Body of a SCARA's outer arm; 100 a year. Datum: elbow axis and underside, x toward the quill.

- Elbow reducer, from below: 70 mm spigot, seat 15 mm up, sixteen M3 on 62 mm; its 90 mm body turns underneath.
- Elbow motor, from above: face 31 mm up, 50 mm pilot, four M5 on 70 mm.
- Quill at x 275. Lower nut: 56 mm ring, 72 mm flange seated 8 mm up, six M4 on 64 mm. Upper nut's plate: 73 mm spigot, 56 mm up, four M4 on 81 mm, at ±50° and ±105° from x.
- Two belt motors on M5 posts: x 65, 93, 119, 147; y ±37.
- Bearing cup, 31 mm, at x 190, sliding 2 mm; four M4 from below at x 172 and 208, y ±10.
- Top cover: seam 56 mm up, M4 at x 218, y ±42.5. Bottom cover: M3 at x 154, y 0 and x 232, y ±22.
- Wiring bracket: M4 at x -47.5, y ±12, 31 mm up.
- Earth screw: M4 at x 0, y -41, 31 mm up.
- M8 stop below at x 66; 5 mm setting pin at x -56.
- Loads: 56 N m about the elbow, 6 kg at the quill.

So many seats at different heights, all tied to two parallel axes, call for one body. At 100 a year it is an A356 sand casting, milled from both sides.

It is an open trough 56 mm high, with a round nose about the quill. The walls are 5.5 mm. Just in front of the elbow, 6 kg at the quill makes 6 x 9.81 x 0.222 = 13 N m. The two walls alone have 2 x 5.5 x 56² / 6 = 5,750 mm³, so the stress is 2.3 MPa, and casting sets the wall rather than strength.

Motor and reducer share a deck 16 mm thick, machined on both faces. The floor is left 9.5 mm thick and cut to 8 mm only where posts and nut sit.

Four pillars rise from the floor round the quill to carry the upper nut's plate. A 73 mm bore between them centres that plate over the lower nut's 56 mm seat. A slot in the floor lets the bearing cup slide for belt tension.

The part in FreeCAD (millimetres):

```python
"""Chassis."""

import math

import FreeCAD as App
import Part
from FreeCAD import Vector

OUTER_LENGTH = 275
PITCH = {3: 0.5, 4: 0.7, 5: 0.8, 6: 1, 8: 1.25, 12: 1.75}
TAP_DRILL = {3: 2.5, 4: 3.3, 5: 4.2, 6: 5, 8: 6.8, 12: 10.2}
CLEARANCE = {3: 3.4, 4: 4.5, 5: 5.5, 6: 6.6, 8: 9}
COUNTERBORE = {3: 6, 4: 8, 5: 10, 6: 11}
DRILL_POINT = 118
LEAD_IN = 0.5  # chamfer on bores, spigots and shaft ends
DRAFT = math.tan(math.radians(1.1))
UP = Vector(0, 0, 1)
DOWN = Vector(0, 0, -1)
ZERO_PIN_D = 5
ZERO_PIN_AT = (-56, 0)
ZERO_PIN_SEAT = 10
CAST_STOCK, CAST_FILLET = 2.5, 3

# 60 mm servo frame
MOTOR_PILOT, MOTOR_CIRCLE, MOTOR_SCREW = 50, 70, 5
# hat-type strain-wave unit, size 20
GEAR_SPLINE = 70  # outside of the circular spline
GEAR_HEIGHT, GEAR_INNER_CIRCLE, GEAR_SCREW = 28.5, 62, 3
STOP_RADIUS, STOP_SCREW = 66, 8
SPLINE_SCREWS = 16
GEAR_STEP = 3.5
GEAR_PILOT = 1.5
MOTOR_DECK_T = 16
SEAL_DEPTH = 0.8
SEAL_WIDTH = 1.4
MOTOR_SEAL_D = MOTOR_PILOT + 2 * SEAL_WIDTH  # rebate for the O-ring round a motor's pilot
ARM_GAP = 10
CHASSIS_H, CHASSIS_W, NOSE_R = 56, 55, 49.5  # W: half width at the rear
TAIL_X, TAIL_W, HAUNCH_X, TAIL_R = -63, 31, -20, 10
CHASSIS_WALL, FLOOR_T, FLOOR_SKIM, DECK_FRONT, ELBOW_ROOM_D = 5.5, 8, 1.5, 53, 94
J2_FACE = GEAR_HEIGHT - GEAR_STEP - ARM_GAP
J2_DECK = J2_FACE + MOTOR_DECK_T
DECK_PADS = [(0, 70, 70), (-39, 34, 46)]  # x, length, width of the seats of motor and harness bracket
PAD_R, SPOT_D = 8.5, 14
CHASSIS_BOND, BOND_SPOT_D = (0, -41), 10  # earth screw
COVER_SCREWS, COVER_SCREW_GRIP, COVER_BOSS_D = [(218, -42.5), (218, 42.5)], 14, 14
BRACKET_SCREWS = [(-47.5, y) for y in (-12, 12)]
KEEL_SCREWS = [(154, 0), (232, -22), (232, 22)]
NUT_RING_D = 56
NUT_CIRCLE = 64
NUT_SCREWS = 6
NUT_WELL_D = 73
NUT_POST_CIRCLE, NUT_POST_ANGLES, NUT_POST_D = 81, (50, 105, 255, 310), 11
ROLL_MOTOR_X, LIFT_MOTOR_X, COUNTER_X = 79, 133, 190
TENSION_TRAVEL = 4
POST_SCREW = 5
POSTS = [(x, y) for x in (-14, 14) for y in (-37, 37)]
CUP_D = 31
CUP_SCREWS = [(x, y) for x in (-18, 18) for y in (-10, 10)]


def drill(spots, along, steps, blind=False):
    """Tools for holes from their mouths, along a direction. steps: diameter and depth of each step."""
    tools = []
    for spot in spots:
        at, parts, reached = Vector(*spot), [], 0
        for d, depth in steps:
            parts.append(Part.makeCylinder(d / 2, depth - reached, at + along * reached, along))
            reached = depth
        if blind:
            point = d / 2 / math.tan(math.radians(DRILL_POINT / 2))
            parts.append(Part.makeCone(d / 2, 0, point, at + along * reached, along))
        tools.append(parts[0].fuse(parts[1:]) if len(parts) > 1 else parts[0])
    return tools


def plain(d, spots, along, depth, blind=False):
    lead = 0 if blind else 0.01
    return drill(spots, along, [(d, depth + lead)], blind)


def cleared(m, spots, along, depth, sunk=0):
    head = [(COUNTERBORE[m], sunk)] if sunk else []
    return drill(spots, along, head + [(CLEARANCE[m], depth + 0.01)])


def tapped(m, spots, along, depth, blind=True):
    if not blind:
        return plain(m, spots, along, depth)
    return drill(spots, along, [(m, depth), (TAP_DRILL[m], depth + 2.5 * PITCH[m])], blind=True)


def polar(radius, angle, centre=(0, 0)):
    return (centre[0] + radius * math.cos(math.radians(angle)), centre[1] + radius * math.sin(math.radians(angle)))


def ring(circle, count, start=0, centre=(0, 0)):
    return [polar(circle / 2, start + k * 360 / count, centre) for k in range(count)]


def moved(spots, du, dv=0):
    return [(u + du, v + dv) for u, v in spots]


def at_z(spots, z):
    return [(x, y, z) for x, y in spots]


def disc(d, z0, z1, spot=(0, 0)):
    return Part.makeCylinder(d / 2, z1 - z0, Vector(spot[0], spot[1], z0))


def outline(corners, radii):
    """Edges from corner to corner; radii: {index of a corner: its radius}."""
    edges, start = [], corners[0]
    for k in range(1, len(corners)):
        corner = corners[k]
        if k in radii:
            radius = radii[k]
            back = (corners[k - 1] - corner).normalize()
            ahead = (corners[k + 1] - corner).normalize()
            half = back.getAngle(ahead) / 2
            first = corner + back * (radius / math.tan(half))
            last = corner + ahead * (radius / math.tan(half))
            middle = corner + (back + ahead).normalize() * (radius / math.sin(half) - radius)
            edges.append(Part.LineSegment(start, first).toShape())
            edges.append(Part.Arc(first, middle, last).toShape())
            start = last
        else:
            edges.append(Part.LineSegment(start, corner).toShape())
            start = corner
    return edges


def slot(spot, length, width, angle, z):
    r = width / 2
    centre = Vector(spot[0], spot[1], z)
    u = Vector(*polar(1, angle), 0)
    v = Vector(*polar(1, angle + 90), 0)
    a, b = centre - u * (length / 2 - r), centre + u * (length / 2 - r)
    return Part.Wire([
        Part.LineSegment(a - v * r, b - v * r).toShape(),
        Part.Arc(b - v * r, b + u * r, b + v * r).toShape(),
        Part.LineSegment(b + v * r, a + v * r).toShape(),
        Part.Arc(a + v * r, a - u * r, a - v * r).toShape()])


def drafted(lower, upper):
    return Part.makeLoft([lower, upper], True, True)


QUILL = (OUTER_LENGTH, 0)
ROLL_POSTS, LIFT_POSTS = moved(POSTS, ROLL_MOTOR_X), moved(POSTS, LIFT_MOTOR_X)
NUT_POSTS = [polar(NUT_POST_CIRCLE / 2, a) for a in NUT_POST_ANGLES]
NUT_SPOTS = ring(NUT_CIRCLE, NUT_SCREWS, 30)
MOTOR_SPOTS = ring(MOTOR_CIRCLE, 4, 45)
SPLINE_SPOTS = ring(GEAR_INNER_CIRCLE, SPLINE_SCREWS, 180 / SPLINE_SCREWS)
CHASSIS_TOP_HOLES = [
    *cleared(GEAR_SCREW, at_z(SPLINE_SPOTS, J2_DECK), DOWN, MOTOR_DECK_T, 4),
    *tapped(MOTOR_SCREW, at_z(MOTOR_SPOTS, J2_DECK), DOWN, 9),
    *tapped(4, at_z([*BRACKET_SCREWS, CHASSIS_BOND], J2_DECK), DOWN, 9),
    *tapped(4, at_z(moved(NUT_POSTS, *QUILL), CHASSIS_H), DOWN, 10)]
CHASSIS_FLOOR_HOLES = [
    *tapped(POST_SCREW, at_z(ROLL_POSTS + LIFT_POSTS, 0), UP, FLOOR_T + FLOOR_SKIM, blind=False),
    *tapped(4, at_z(moved(NUT_SPOTS, *QUILL), 0), UP, FLOOR_T + FLOOR_SKIM, blind=False),
    *plain(ZERO_PIN_D, at_z([ZERO_PIN_AT], 0), UP, ZERO_PIN_SEAT, blind=True),
    *tapped(4, at_z(moved(CUP_SCREWS, COUNTER_X), 0), UP, FLOOR_T + FLOOR_SKIM, blind=False),
    *tapped(3, at_z(KEEL_SCREWS, 0), UP, FLOOR_T + FLOOR_SKIM, blind=False),
    *tapped(STOP_SCREW, [(STOP_RADIUS, 0, 0)], UP, FLOOR_T + FLOOR_SKIM, blind=False)]
CHASSIS_COVER_HOLES = [*plain(COUNTERBORE[4], at_z(COVER_SCREWS, 0), UP, CHASSIS_H - COVER_SCREW_GRIP),
                       *cleared(4, at_z(COVER_SCREWS, CHASSIS_H), DOWN, COVER_SCREW_GRIP)]
FLANK_SLOPE = (CHASSIS_W - NOSE_R) / (OUTER_LENGTH - HAUNCH_X)


def outer_outline(inset, z):
    """The plan of the outer arm: a round nose, tapering flanks and a bevelled tail."""
    side = 90 - math.degrees(math.atan(FLANK_SLOPE))
    nose, bevel = polar(NOSE_R - inset, side, QUILL), math.atan2(CHASSIS_W - TAIL_W, HAUNCH_X - TAIL_X)
    haunch = (HAUNCH_X + inset * math.tan(bevel / 2), CHASSIS_W - inset)
    tail = (TAIL_X + inset, TAIL_W - inset * math.tan(math.pi / 4 - bevel / 2))
    spots = [nose, haunch, tail, *[(x, -y) for x, y in (tail, haunch, nose)]]
    corners = [Vector(x, y, z) for x, y in spots]
    edges = outline(corners, {k: TAIL_R - inset for k in (1, 2, 3, 4)})
    tip = Vector(OUTER_LENGTH + NOSE_R - inset, 0, z)
    edges.append(Part.Arc(corners[-1], tip, corners[0]).toShape())
    return Part.Wire(edges)


def deck_pads():
    pads = []
    for x, length, width in DECK_PADS:
        pad = Part.makeBox(length, width, CHASSIS_H - J2_DECK, Vector(x - length / 2, -width / 2, J2_DECK))
        pads.append(pad.makeFillet(PAD_R, [e for e in pad.Edges if e.BoundBox.ZLength > 1]))
    return pads[0].fuse(pads[1]).removeSplitter()


def chassis_room():
    """The sand that stands in the chassis: the trough less the motor deck and the bosses."""
    floor, top, deck = FLOOR_T + FLOOR_SKIM, CHASSIS_H + CAST_STOCK, J2_DECK + 2
    lean = (top - floor) * DRAFT
    room = drafted(outer_outline(CHASSIS_WALL + lean, floor), outer_outline(CHASSIS_WALL, top))
    room = room.makeFillet(CAST_FILLET, [e for e in room.Edges if e.CenterOfMass.z < floor + 0.01])

    corners = [Vector(x, -CHASSIS_W, z) for x, z in
               [(TAIL_X, 0), (DECK_FRONT + 1, 0), (DECK_FRONT, deck), (TAIL_X, deck), (TAIL_X, 0)]]
    profile = Part.Face(Part.Wire(outline(corners, {2: 3})))
    room = room.cut(profile.extrude(Vector(0, 2 * CHASSIS_W, 0)))

    bosses = [(polar(NUT_POST_CIRCLE / 2 + 10, a, QUILL), NUT_POST_D, a) for a in NUT_POST_ANGLES]
    bosses += [((x, y + math.copysign(10, y)), COVER_BOSS_D, 90) for x, y in COVER_SCREWS]
    for spot, d, angle in bosses:
        room = room.cut(drafted(slot(spot, 20 + d + 2 * lean, d + 2 * lean, angle, floor),
                                slot(spot, 20 + d, d, angle, top)))
    return room


def make_chassis():
    """The body of the outer arm."""
    chassis = drafted(outer_outline(CHASSIS_H * DRAFT, 0), outer_outline(0, CHASSIS_H))
    chassis = chassis.cut(chassis_room())

    spline_mouth = Part.makeCone(GEAR_SPLINE / 2 + LEAD_IN, GEAR_SPLINE / 2, LEAD_IN,
                                 Vector(0, 0, J2_FACE - GEAR_PILOT))
    counter_slot = Part.Face(slot((COUNTER_X, 0), CUP_D + 0.3 + TENSION_TRAVEL / 2, CUP_D + 0.3, 0, 0))
    for tool in [
            disc(ELBOW_ROOM_D, 0, J2_FACE - GEAR_PILOT),
            disc(GEAR_SPLINE, 0, J2_FACE),
            spline_mouth,
            disc(MOTOR_PILOT, 0, CHASSIS_H),
            deck_pads(),
            disc(BOND_SPOT_D, J2_DECK, CHASSIS_H, CHASSIS_BOND),
            disc(MOTOR_SEAL_D, J2_DECK - SEAL_DEPTH, J2_DECK),
            disc(NUT_RING_D, 0, CHASSIS_H, QUILL),
            disc(NUT_WELL_D, FLOOR_T, CHASSIS_H, QUILL),
            *[disc(SPOT_D, FLOOR_T, CHASSIS_H, spot) for spot in ROLL_POSTS + LIFT_POSTS],
            counter_slot.extrude(Vector(0, 0, CHASSIS_H))]:
        chassis = chassis.cut(tool)

    for holes in (CHASSIS_TOP_HOLES, CHASSIS_FLOOR_HOLES, CHASSIS_COVER_HOLES):
        chassis = chassis.cut(holes)
    return chassis.removeSplitter()


result = make_chassis()
Part.show(result)
```
